- Bracket between a flat plate and an underwater thruster that runs parallel to it, with its axis 29 mm off the plate's face.
- Plate: 4 mm thick, two countersunk M3 screws from behind, 32 mm apart along the thruster. They reach 4 mm past its face.
- Thruster: held by two slit bands, each 8 mm wide, 14 mm apart, midway between those screws. Each band has two ears, 7 mm apart and even about the axis, which begin 3 mm off the plate and run up to the band. An M3 screw, with a nut on the far ear, crosses them 7 mm off the plate and also has to close the band.
- Load: a hand pushing with 50 N across the thruster, 33 mm to one end of the bracket's middle.
- In the pool all day; 40 needed a year.

The bands need something fixed between their ears, so the saddle is a tongue on a narrow base.

The tongue is 5 mm thick in a 7 mm gap and lies against one ear. That leaves 2 mm for the other ear to close in. Threaded inserts are set from the side away from the screw's head, behind 1 mm of nylon, so a tight screw pulls them in and not out.

The base is 2.6 mm thick and slips under the ears with 0.4 mm to spare. That is too thin for a thread, so a 9 mm post, 7.6 high, stands over each plate screw and holds an insert.

The weakest section is at the tongue's inserts: 50 N x 22 mm over 75 mm³ is 15 MPa, before the twist of 50 N x 33 mm, so it needs a pull test. The load bends the tongue at its root, where layers of a filament print could split. Sintered nylon is nearly as strong there as along the tongue.

The part in build123d (millimetres):

```python
"""Saddle. Stands on the thruster plate at z = 0, along x. The bands' screws come from +y into inserts in its tongue."""

from build123d import *

BASE = (Align.CENTER, Align.CENTER, Align.MIN)
M3_CLEAR = 3.4
INSERT_D, INSERT_L, INSERT_HOLE = 4, 4, 5
STAND_OFF = 29
BAND_PITCH = 14
BAND_SLIT = 7
EAR_X = -22
SADDLE_W, SADDLE_BASE, SADDLE_PITCH, SADDLE_POST, TONGUE_T, TONGUE_H = 9, 2.6, 32, 7.6, 5, 11.6
TONGUE_BACK = BAND_SLIT / 2 - TONGUE_T  # the tongue lies against one ear and leaves the other 2 to close

with BuildPart() as saddle:
    with BuildSketch():
        with Locations((0, TONGUE_BACK)):
            Rectangle(SADDLE_PITCH - SADDLE_W + 3, TONGUE_T, align=(Align.CENTER, Align.MIN))
    extrude(amount=TONGUE_H)
    chamfer(saddle.edges().group_by(Axis.Z)[-1], 0.6)
    with BuildSketch():
        SlotCenterToCenter(SADDLE_PITCH, SADDLE_W)
    extrude(amount=SADDLE_BASE)
    with GridLocations(SADDLE_PITCH, 0, 2, 1):
        Cylinder(SADDLE_W / 2, SADDLE_POST, align=BASE)
    with Locations(Plane((0, TONGUE_BACK, STAND_OFF + EAR_X), x_dir=(1, 0, 0), z_dir=(0, -1, 0))), GridLocations(BAND_PITCH, 0, 2, 1):
        CounterBoreHole(M3_CLEAR / 2, INSERT_D / 2, INSERT_L, TONGUE_T)
    with GridLocations(SADDLE_PITCH, 0, 2, 1):
        Cylinder(INSERT_D / 2, INSERT_HOLE + 1, align=BASE, mode=Mode.SUBTRACT)

result = saddle.part
```
